- Catches waste from six needles and leads it to a hose. It rides on a tray that slides forward under the needles.
- Datum, tray at home: x = 0 at mid-width; y = 0 at the column behind, positive to the rear; z = 0 on the two steps that carry the trough.
- Steps: x = 162 to 170 on both sides, with M4 threads at x = ±166, y = -37.75.
- Ahead is a tube rack, rear edge y = -74, from z = 0 to 5. The tray's back wall below reaches z = -24.
- Needles: x = -125 to 125, y = -87, tips at z = 11.3. They must drip into the trough with the tray 40 and 80 mm forward.
- Outlet: a G1/8 hose barb to the rear at x = 145, z = -14.5. There it enters a sleeve of 23 mm bore through the column.
- Up to 170 mL/min of water, buffers and methanol. Small amounts of solvents that swell silicone, pipetted onto the cartridges, also arrive.
- If the outlet blocks, waste must run into the tray, not over the back.
- 60 a year.

Methanol and buffers call for polypropylene, and at 60 a year I mill it from a block. The body fills its gap: 323 x 71.5 mm, 2 mm short of the column. It is 30 mm high, with its rim at z = 7 under the needle tips and its bottom 1 mm over the tray's back wall. Ears 7 mm thick lie on the steps.

Walls are 4 mm and the hollow is 24 deep. Its 6.5 mm corners let a 12 mm cutter reach the floor. The rim is chamfered by 3 mm, so drops run inward. With the tray 80 mm forward the needles are only 1 mm inside the rear wall.

At the right the floor drops 3 mm further into a sump. Behind it a 16 mm boss takes the G1/8 thread. The floor is flat, so a film and a few millilitres stay behind. Toluene or dichloromethane left there would slowly swell the polypropylene, so the user flushes them out with methanol.

A notch in the front wall, 14 wide and 10 deep, is the overflow. It leaves 315 x 63.5 x 14 mm = 0.28 L below it, and spills under the rack.

CAD program (OpenSCAD, mm):

```openscad
/* Waste trough. Its origin is the middle of its top, at y = -37.75, z = 7 in the brief. RACK_Z and OUTLET_Z are heights above the bench, with the steps at 118. The floor drains into a sump at the right end, and the sump through the boss behind it. */

$fn = 96;
eps = 0.01;

M4_CLEAR = 4.5;
ROW_Y = -87;
TRAY_W = 340;
TRAY_T = 8;
RACK_W = 26;
RACK_T = 5;
RACK_Z = 118;
RACK_PLAY = 0.5;
VIAL_RIM = 2;
TRAY_INSIDE = TRAY_W - 2 * TRAY_T;
// the waste trough
TROUGH_FRONT = ROW_Y + RACK_W / 2 + RACK_PLAY;
TROUGH_REAR = -2;
TROUGH_TOP = RACK_Z + RACK_T + VIAL_RIM;
TROUGH_W = TRAY_INSIDE - 2 * RACK_PLAY;
TROUGH_D = TROUGH_REAR - TROUGH_FRONT;
TROUGH_H = 30;
TROUGH_WALL = 4;
TROUGH_DEPTH = 24;
TROUGH_LIP = 3;
TROUGH_CORNER = 6.5;
TROUGH_SPAN = 344;
TROUGH_SCREW_X = (TRAY_W - TRAY_T) / 2;
SUMP_X = 132;
SUMP_DEPTH = 27;
OUTLET_BOSS = 16;
WEIR = [14, 10, -145];  // width, depth, x: if the hose is blocked, the waste runs over into the tray
OUTLET_X = 145;
OUTLET_Z = 103.5;
OUTLET_THREAD = 9.73;

x = TROUGH_W / 2 - TROUGH_WALL;
y = TROUGH_D / 2 - TROUGH_WALL;
boss = TROUGH_D / 2 - OUTLET_BOSS;

// a box centred on x and y, with its top at z = 0
module hanging(w, d, h) {
    translate([-w / 2, -d / 2, -h]) cube([w, d, h]);
}

// a box with round corners between two points in plan, wider by flare at its top
module rounded(low, high, h, flare = 0) {
    r = TROUGH_CORNER;
    hull()
        for (px = [low[0] + r, high[0] - r], py = [low[1] + r, high[1] - r])
            translate([px, py, 0]) cylinder(h = h, r1 = r, r2 = r + flare);
}

// the room inside the walls, which goes round the boss
module room(h, flare = 0) {
    r = TROUGH_LIP + 1.5;
    over = eps * flare / h;
    rounded([-x, -y], [SUMP_X, y], h, flare);
    rounded([-x, -y], [x, boss], h, flare);
    // the boss's round corner
    difference() {
        translate([SUMP_X - 1, boss - 1, 0]) cube([r + 1, r + 1, h]);
        translate([SUMP_X + r, boss + r, -eps])
            cylinder(h = h + 2 * eps, r1 = r + over, r2 = r - flare - over);
    }
}

difference() {
    union() {
        hanging(TROUGH_W, TROUGH_D, TROUGH_H);
        hanging(TROUGH_SPAN, TROUGH_D, TROUGH_TOP - RACK_Z);
    }

    // room and its chamfered lip
    translate([0, 0, -TROUGH_DEPTH]) room(TROUGH_DEPTH);
    translate([0, 0, -TROUGH_LIP]) room(TROUGH_LIP + eps, TROUGH_LIP + eps);

    // sump
    translate([0, 0, -SUMP_DEPTH]) rounded([SUMP_X, -y], [x, boss], SUMP_DEPTH);

    // weir
    translate([WEIR[2] - WEIR[0] / 2, -TROUGH_D / 2 - eps, -WEIR[1]])
        cube([WEIR[0], 2 * TROUGH_WALL + eps, WEIR[1] + eps]);

    // outlet
    translate([OUTLET_X, TROUGH_D / 2 + eps, OUTLET_Z - TROUGH_TOP])
        rotate([90, 0, 0])
            cylinder(h = OUTLET_BOSS + 2 * eps, d = OUTLET_THREAD);

    // screws
    for (side = [-1, 1])
        translate([side * TROUGH_SCREW_X, 0, -TROUGH_H - eps])
            cylinder(h = TROUGH_H + 2 * eps, d = M4_CLEAR);
}
```
